The landing gear of a farm drone has braces of thin aluminium tube, 16 mm outside diameter with a 1 mm wall, which stubble and rough handling can dent. This part shields and stiffens such a tube locally. Two of the braces get two each, starting 78 mm and 160 mm from the bolt at the brace's outer end, and each must cover at least 40 mm of tube. It is slid over the plain tube before the end fittings go on, and then has to stay put for good, with no hole in the tube. Mud, fertiliser and daily washing are normal. The yearly need is 1,600.

A round sleeve bonded to the tube needs no hole and no screw. I turn it from 6061-T6, so that no second metal meets the aluminium tube, and anodise it.

The bore is 16.1 mm, which leaves 0.05 mm all round for the adhesive. The length is 44 mm and the outside diameter 22 mm. With the sleeve bonded on, the section's second moment of area rises from about 1,330 to 9,500 mm⁴, some seven times, and a stone meets nearly 3 mm of extra metal.

Both ends taper over 4 mm, down to 18 mm across. The step in stiffness at the sleeve's edge is therefore smaller, and stalks slide off.

The model, in CadQuery:

```python
"""Brace sleeve."""

import cadquery as cq

BRACE_D = 16
COUPLER_D = 22
COUPLER_L = 44

COUPLER_OUTSIDE = [(COUPLER_D / 2 - 2, 0), (COUPLER_D / 2, 4), (COUPLER_D / 2, COUPLER_L - 4), (COUPLER_D / 2 - 2, COUPLER_L)]

# Points are (radius, height)
result = (
    cq.Workplane("XZ")
    .polyline([(BRACE_D / 2 + 0.05, 0), *COUPLER_OUTSIDE, (BRACE_D / 2 + 0.05, COUPLER_L)])
    .close()
    .revolve(360, (0, 0, 0), (0, 1, 0))
)
```
